Behind the front wall of a mobile robot stands a safety laser scanner, 80 x 80 mm and 0.6 kg, looking out through a slit. This part holds it level at the right height. Datum is the wall's inner face at mid-width, at the top of the steel deck. The scanner's base is 150 mm up and its centre 42 mm back. Its two M5 threads open downward on the centreline, 36 and 66 mm back. The deck has M6 threads 20.5 mm back and 52 mm to each side, reached from above. A paint tank begins 85.5 mm back. The compartment is damp. One per machine, 100 a year.

There are 85.5 mm between wall and tank and the scanner takes 80, so the support has to go under it, not behind it. I bend one strip of 3 mm S235 into a C that opens toward the wall: a foot on the deck, an upright, and a shelf at 150 mm. Zinc plating is enough for the damp. The back of the upright is level with the back of the scanner and leaves 3.5 mm to the tank.

The foot is 130 mm wide so that the deck screws, 104 mm apart, have metal around them. The shelf and the top 20 mm of the upright narrow to 80 mm. A key can then drop straight past the shelf to both deck screws with the scanner already mounted.

Two 5.5 mm holes in the shelf take the scanner's screws from below. A 0.6 kg load hardly bends a 3 mm strip this wide.

CAD program (CadQuery, mm):

```python
"""Scanner stand. The brief's datum lies at x = -465.5, y = 0, z = 330; +x points back from the wall and +z up."""

import cadquery as cq

FRONT_X = -467
DECK_Z = 330
SCAN_X = -423.5
SCAN_Z = 546
SCANNER_W = 80
SCANNER_H = 66
SCANNER_FOOT = [(-445, -52), (-445, 52)]
CLEAR = {5: 5.5, 6: 6.6}  # ISO 273 medium

SCANNER_Z, SCANNER_SCREWS, STAND_T = SCAN_Z - SCANNER_H, [(-6, 0), (24, 0)], 3

w, x = SCANNER_W / 2, SCAN_X + SCANNER_W / 2
r = 2 * STAND_T  # outside bend radius; the inside radius is STAND_T

# The bent sheet, drawn from the side
stand = (
    cq.Workplane("XZ")
    .moveTo(FRONT_X + 8, DECK_Z)
    .lineTo(x - r, DECK_Z)
    .tangentArcPoint((x, DECK_Z + r), relative=False)
    .lineTo(x, SCANNER_Z - r)
    .tangentArcPoint((x - r, SCANNER_Z), relative=False)
    .lineTo(SCAN_X - 20, SCANNER_Z)
    .lineTo(SCAN_X - 20, SCANNER_Z - STAND_T)
    .lineTo(x - r, SCANNER_Z - STAND_T)
    .tangentArcPoint((x - STAND_T, SCANNER_Z - r), relative=False)
    .lineTo(x - STAND_T, DECK_Z + r)
    .tangentArcPoint((x - r, DECK_Z + STAND_T), relative=False)
    .lineTo(FRONT_X + 8, DECK_Z + STAND_T)
    .close()
    .extrude(65, both=True)
)

# The top is only as wide as the scanner
sides = (
    cq.Workplane("XY", origin=(0, 0, SCANNER_Z - 20))
    .pushPoints([((FRONT_X + x) / 2, side * (w + 65) / 2) for side in (-1, 1)])
    .rect(x - FRONT_X, 65 - w)
    .extrude(20)
)

foot_holes = (
    cq.Workplane("XY", origin=(0, 0, DECK_Z))
    .pushPoints(SCANNER_FOOT)
    .circle(CLEAR[6] / 2)
    .extrude(STAND_T)
)

scanner_holes = (
    cq.Workplane("XY", origin=(SCAN_X, 0, SCANNER_Z - STAND_T))
    .pushPoints(SCANNER_SCREWS)
    .circle(CLEAR[5] / 2)
    .extrude(STAND_T)
)

result = stand.cut(sides).cut(foot_holes).cut(scanner_holes)
```
